It joins a robot's elbow reducer to its forearm gearbox and encloses four motors. Datum: where elbow and forearm axes cross; X forward, Y left, Z up, mm.

- Front, X 122 (gear plate, 273 × 195): M6 at Y/Z −146/±66, −28/±86, 95/0; 6 mm dowels at −156/20, 95/24.
- Rear, X −150 (cover, 256 × 180): M5 at −90/±77, 40/±75.
- Right, Y −172 (reducer mount): M6 on radius 84, every 30° from 15 to 105° and 225 to 315° (X to Z); 6 mm dowels at 270, 345°. An 80 mm motor enters at X −68, Z 18.
- Left, Y 112: valve, M6 at X 45, 95; glands M12 × 1.5 at X −105, Z ±13.
- Inside, M6 at X/Y: roof 14/−50, −60/8; floor −95/−122.

Three 60 mm motors lie behind the front at Y/Z 42/±43, −80/−48. Torque: 500 N m, at end stops 2.1 kN m. Splashes; 100 yearly.

The room for four motors with mouths on three sides is a hollow that a core forms in one piece. At 100 a year a sand mould pays and a die doesn't. A356 keeps the weight at the elbow low. The wall is 5 mm, and the core is held through the front, rear and right-hand mouths.

Metal is added where something is screwed or dowelled on. The front has 19 mm bosses for M6 threads 16 mm deep. The reducer's side has a rim 22 mm thick, with an opening wide enough for the motor's flange. Eight M6 screws at 9 kN each and a friction of 0.15 hold 0.9 kN m at radius 84, well over the working 500 N m. At an end stop the joint slips, and the other 1.2 kN m falls on its two dowels. They stand 102 mm apart, so each gets 12 kN. Over the 8 mm that one of the brief's 6 mm dowels would stand in the casting, that is 240 MPa, and cast A356 yields at about 165: the holes would give way. So this joint has two full round 10 mm dowels, 15 mm deep in housing and mount, which bring this down to 78 MPa. For both to enter, their distance is held to ±0.02 mm in each casting, and the mount's holes are reamed to 10.06 mm. The mount's designer is asked for these holes, 16 mm deep, and the lead engineer to put 10 mm in the brief. The stop is still to be tested.

On the left, raised pads give the valve and the glands flat seats on the curved wall.

The roof's two inside threads, for cable posts, and the floor's, for an earth stud, run right through the wall, as they are cut from outside. Splashes could creep in along them, so each is shut from outside with an M6 set screw, 6 mm long, in thread sealant.

CAD program (build123d, mm):

```python
"""Elbow housing."""

import math
from bisect import bisect
from functools import cache
from itertools import accumulate
from build123d import *

PITCH = {3: 0.5, 4: 0.7, 5: 0.8, 6: 1, 8: 1.25, 10: 1.5, 12: 1.75, 16: 2}
TAP_DRILL = {3: 2.5, 4: 3.3, 5: 4.2, 6: 5, 8: 6.8, 10: 8.5, 12: 10.2, 16: 14}
GLAND_PITCH = 1.5
HOLE_TABLE = []  # the holes of the pieces built so far, as a drawing lists them


def polar(radius, angle, about=(0, 0)):
    return about[0] + radius * math.cos(math.radians(angle)), about[1] + radius * math.sin(math.radians(angle))


def heading(a, b):
    return math.degrees(math.atan2(b[1] - a[1], b[0] - a[0]))


def bolt_circle(diameter, count, start=0, about=(0, 0)):
    return [polar(diameter / 2, start + 360 * k / count, about) for k in range(count)]


def turned(profile, on=Plane.XY, mode=Mode.ADD):
    """Revolves a half section (radius, height) about the plane's normal."""
    with BuildSketch(Plane(on.origin, on.x_dir, -on.y_dir)) as half:
        with BuildLine():
            Polyline(*profile, close=True)
        make_face()
    revolve(half.sketch, Axis(on.origin, on.z_dir), mode=mode)


def prism(outline, start, end, on=Plane.XY, taper=0, mode=Mode.ADD):
    """Extrudes an outline between two heights over a plane; it narrows toward the end by the taper."""
    with BuildPart(mode=Mode.PRIVATE) as body:
        with BuildSketch():
            add(outline)
        extrude(amount=abs(end - start), taper=taper)
    solids = [solid if end > start else solid.mirror(Plane.XY) for solid in body.solids()]
    add([on.offset(start).location * solid for solid in solids], mode=mode)


def rounds(points, diameter, start, end, on=Plane.XY, draft=0, mode=Mode.ADD):
    """Round bosses between two heights over a plane."""
    radius = diameter / 2
    with BuildPart(mode=Mode.PRIVATE) as boss:
        turned([(0, start), (radius, start), (radius - abs(end - start) * math.tan(math.radians(draft)), end), (0, end)])
    add([on.location * Pos(*p) * boss.part.solid() for p in points], mode=mode)


def bores(points, diameter, start, end, on=Plane.XY):
    rounds(points, diameter, start, end, on, mode=Mode.SUBTRACT)


def block(xs, ys, zs, mode=Mode.ADD):
    with Locations([(sum(xs) / 2, sum(ys) / 2, sum(zs) / 2)]):
        Box(*(abs(b - a) for a, b in (xs, ys, zs)), mode=mode)


def drilled(points, d, start, end, on=Plane.XY, tap=0, thread=0, head=0, seat=None, blind=False, ream=False, pitch=0):
    """Holes from one height over a plane to another; a counterbore of the head's diameter ends at the height of the seat."""
    way, depth = math.copysign(1, end - start), abs(end - start)
    wide, sunk = (tap, thread) if tap else (head, abs(seat - start)) if head else (d, depth)
    section = [(0, 0), (wide / 2, 0), (wide / 2, sunk), (d / 2, sunk), (d / 2, depth)] if sunk < depth else [(0, 0), (wide / 2, 0), (wide / 2, depth)]
    with BuildPart(mode=Mode.PRIVATE) as drill:
        turned([(r, start + way * z) for r, z in [*section, (0, depth + 0.3 * d * blind)]])
    add([on.location * Pos(*p) * drill.part.solid() for p in points], mode=Mode.SUBTRACT)
    for p in points:
        HOLE_TABLE.append(dict(at=tuple(on.from_local_coords((*p, start))), along=tuple(on.z_dir * way), d=d, depth=depth,
                               tap=tap, pitch=pitch or PITCH.get(tap, 0), thread=thread, head=head, sunk=sunk, blind=blind, ream=ream))


def tapped(points, m, start, end, on=Plane.XY, through=False):
    """Metric coarse threads; a blind one is drilled three pitches deeper."""
    beyond = 0 if through else math.copysign(3 * PITCH[m], end - start)
    drilled(points, TAP_DRILL[m], start, end + beyond, on, tap=m, thread=abs(end - start), blind=not through)


def gland_threads(points, m, start, end, on=Plane.XY):
    """Through threads for cable glands, to EN 60423."""
    drilled(points, m - GLAND_PITCH, start, end, on, tap=m, thread=abs(end - start), pitch=GLAND_PITCH)


def band_normal(a, b):
    """The heading in which a band faces between two circles (x, y, radius)."""
    return heading(a, b) - math.degrees(math.acos((a[2] - b[2]) / math.dist(a[:2], b[:2])))


def hull(circles, grow=0):
    """The face inside a band drawn round circles (x, y, radius)."""
    ring = []
    for degree in range(360):
        nx, ny = polar(1, degree + 0.5)
        x, y, r = max(circles, key=lambda c: c[0] * nx + c[1] * ny + c[2])
        if ring[-1:] != [(x, y, r + grow)]:
            ring.append((x, y, r + grow))
    ring = ring[:-1] if ring[0] == ring[-1] else ring
    pairs = list(zip(ring, ring[1:] + ring[:1]))
    normals = [band_normal(a, b) for a, b in pairs]
    edges = []
    for (a, b), before, after in zip(pairs, normals[-1:] + normals, normals):
        edges.append(Edge.make_three_point_arc(*(polar(a[2], t, a) for t in (before, before + (after - before) % 360 / 2, after))))
        edges.append(Edge.make_line(polar(a[2], after, a), polar(b[2], after, b)))
    return Face(Wire(edges))


def centres(a, b):
    return a[0] * (a[1] + b[1]) / 2


def cross_section(x, y0, y1, half_height, fullness, draft):
    """The outline across X of a flowing link: fullness 2 is an ellipse, 6 nearly square. Both halves lean in from Z = 0."""
    y, half, lean, edges = (y0 + y1) / 2, (y1 - y0) / 2, half_height * math.tan(math.radians(draft)), []
    for high in (half_height, -half_height):
        turns = [k * math.pi / 400 for k in range(401)]
        rise = [math.sin(t) ** (2 / fullness) if 0 < k < 400 else 0 for k, t in enumerate(turns)]
        fine = [Vector(x, y + (half - lean * r) * math.copysign(abs(math.cos(t)) ** (2 / fullness), math.cos(t)), high * r) for t, r in zip(turns, rise)]
        run = [0, *accumulate((b - a).length for a, b in zip(fine, fine[1:]))]
        spots = [(bisect(run, s := run[-1] * k / 12) - 1, s) for k in range(1, 12)]
        points = [fine[0], *(fine[i] + (fine[i + 1] - fine[i]) * ((s - run[i]) / (run[i + 1] - run[i])) for i, s in spots), fine[-1]]
        ways = [Vector(0, -lean, way * high).normalized() * (run[-1] / 12) for way in (1, -1)]
        edges.append(Edge.make_spline(points, ways, parameters=list(range(13)), scale=False))
    return Wire(edges)


def row_at(rows, x):
    """The row at x, on curves that pass through the given rows and never overshoot them."""
    rates = [[(v - u) / (b[0] - a[0]) for u, v in zip(a, b)] for a, b in zip(rows, rows[1:])]
    slopes = [rates[0], *([2 * p * q / (p + q) if p * q > 0 else 0 for p, q in zip(a, b)] for a, b in zip(rates, rates[1:])), rates[-1]]
    k = min(max(bisect([r[0] for r in rows], x) - 1, 0), len(rates) - 1)
    h = rows[k + 1][0] - rows[k][0]
    t = (x - rows[k][0]) / h
    return [(1 + 2 * t) * (1 - t) ** 2 * a + t * (1 - t) ** 2 * h * p + t * t * (3 - 2 * t) * b + t * t * (t - 1) * h * q
            for a, b, p, q in zip(rows[k], rows[k + 1], slopes[k], slopes[k + 1])]


@cache
def skin(rows, wall=0, count=24, draft=1.5):
    """A smooth solid along X through rows (x, right, left, half height, fullness); with a wall, the room inside it."""
    first, last, sections = rows[0][0], rows[-1][0], []
    for k in range(count):
        share = k / (count - 1)
        x = first + (last - first) * (0.25 * share + 0.75 * (1 - math.cos(math.pi * share)) / 2)
        row, ahead = row_at(rows, x), row_at(rows, x + 0.1)
        right, left, top = (wall * math.hypot(1, (ahead[i] - row[i]) / 0.1) for i in (1, 2, 3))
        sections.append(cross_section(x, row[1] + right, row[2] - left, row[3] - top, row[4], draft))
    return Solid.make_loft(sections)


def blend(radius):
    """A cast fillet where the last feature meets the rest."""
    fillet(edges(Select.NEW), radius)


def slice_x(start, end):
    block((start, end), (-500, 500), (-500, 500), Mode.INTERSECT)


ELBOW_ROWS = ((-205, -118, 62, 52, 3.4), (-196, -136, 78, 69, 3.6), (-175, -151, 91, 83, 4), (-150, -158, 98, 90, 4.3), (-60, -166, 106, 100, 4.5),
              (50, -168, 108, 101, 4.5), (134, -167, 106, 97, 4.5), (205, -160, 97, 88, 4.3), (232, -153, 90, 82, 4), (245, -143, 81, 76, 3.6))
ALONG, SIDE = Plane.YZ, Plane.XZ  # places (y, z) at heights along the forearm; places (x, z) at heights to the right
ELBOW_REAR = -150
ELBOW_FRONT = 122
ELBOW_WALL = 5
PACK_SCREWS = [(-146, 66), (-146, -66), (-28, 86), (-28, -86), (95, 0)]
PLATE_DOWELS = [(-156, 20), (95, 24)]
REAR_SCREWS = [(-90, 77), (-90, -77), (40, 75), (40, -75)]
REAR_BOSS = -137
MOUNT_FACE = 172
ELBOW_PINION, CENTRE_GEAR = (1.25, 26, 188, 203), (1.25, 86, 190, 202)
MOTOR3_AT = polar(centres(ELBOW_PINION, CENTRE_GEAR), 165)
MOUNT_PLAN = [(0, 0, 95), (*MOTOR3_AT, 70)]
MOUNT_SCREWS = [polar(84, a) for a in (15, 45, 75, 105, 225, 255, 285, 315)]
MOUNT_DOWELS = [polar(84, 345), polar(84, 270)]
VALVE_PAD, VALVE_PAD_X, BRACKET_HOLES = 112, 70, [(-25, 0), (25, 0)]
VALVE_PAD_SCREWS = [(VALVE_PAD_X + x, z) for x, z in BRACKET_HOLES]
AIR_OUTLET, ELBOW_TIE, REAR_TIE, ELBOW_EARTH, TIE_BOSS = (-105, 0), (14, -50), (-60, 8), (-95, -122), 76
ELBOW_GLAND, ELBOW_GLANDS = 12, bolt_circle(26, 2, 90, AIR_OUTLET)


def outlet_pad(grow=0):
    return hull([(AIR_OUTLET[0], z, r) for z, r in ((-24, 14), (0, 19), (24, 14))], grow)


def elbow_outside(stock=0):
    with BuildPart() as housing:
        add(skin(ELBOW_ROWS))
        slice_x(ELBOW_REAR - stock, ELBOW_FRONT + stock)
        prism(hull(MOUNT_PLAN), 95, MOUNT_FACE + stock, SIDE)
        blend(8)
        prism(hull([(*p, 18) for p in VALVE_PAD_SCREWS] + [(VALVE_PAD_X, 0, 21)]), -95, -VALVE_PAD - stock, SIDE)
        blend(3)
        prism(outlet_pad(), -90, -VALVE_PAD - stock, SIDE)
        blend(3)
    return housing.part


def elbow_room(stock=0):
    """The motors' room, with screw bosses at its front and rear mouths."""
    with BuildPart() as room:
        add(skin(ELBOW_ROWS, ELBOW_WALL))
        slice_x(ELBOW_REAR - stock - 1, ELBOW_FRONT + stock + 1)
        prism(hull(MOUNT_PLAN, -1), 150, 200, SIDE, mode=Mode.SUBTRACT)
        prism(hull([(0, 0, 50), (*MOTOR3_AT, 58)]), 100, MOUNT_FACE + stock + 1, SIDE)
        bores(PACK_SCREWS, 19, ELBOW_FRONT - 24, ELBOW_FRONT + 10, ALONG)
        bores(PLATE_DOWELS, 17, ELBOW_FRONT - 16, ELBOW_FRONT + 10, ALONG)
        bores(REAR_SCREWS, 20, ELBOW_REAR - 10, REAR_BOSS, ALONG)
        bores(VALVE_PAD_SCREWS, 18, -98, -120, SIDE)
        bores([ELBOW_TIE, REAR_TIE], 20, TIE_BOSS, 110)
        bores([ELBOW_EARTH], 18, -TIE_BOSS, -110)
        prism(outlet_pad(-ELBOW_WALL), -80, ELBOW_WALL - VALVE_PAD, SIDE)
    return room.part


with BuildPart() as housing:
    add(elbow_outside())
    add(elbow_room(), mode=Mode.SUBTRACT)
    tapped(PACK_SCREWS, 6, ELBOW_FRONT, ELBOW_FRONT - 16, ALONG)
    drilled(PLATE_DOWELS, 6, ELBOW_FRONT, ELBOW_FRONT - 11, ALONG, blind=True, ream=True)
    tapped(REAR_SCREWS, 5, ELBOW_REAR, REAR_BOSS, ALONG, through=True)
    tapped(MOUNT_SCREWS, 6, MOUNT_FACE, MOUNT_FACE - 15, SIDE)
    drilled(MOUNT_DOWELS, 10, MOUNT_FACE, MOUNT_FACE - 16, SIDE, blind=True, ream=True)  # for round dowels 10 x 30, which take the end stop's blow
    tapped(VALVE_PAD_SCREWS, 6, -VALVE_PAD, -98, SIDE, through=True)
    gland_threads(ELBOW_GLANDS, ELBOW_GLAND, -VALVE_PAD, ELBOW_WALL - VALVE_PAD, SIDE)
    # The next three threads are shut from outside with M6 x 6 set screws, in thread sealant
    tapped([ELBOW_TIE, REAR_TIE], 6, 101, TIE_BOSS, through=True)
    tapped([ELBOW_EARTH], 6, -96, -TIE_BOSS, through=True)

result = housing.part
```
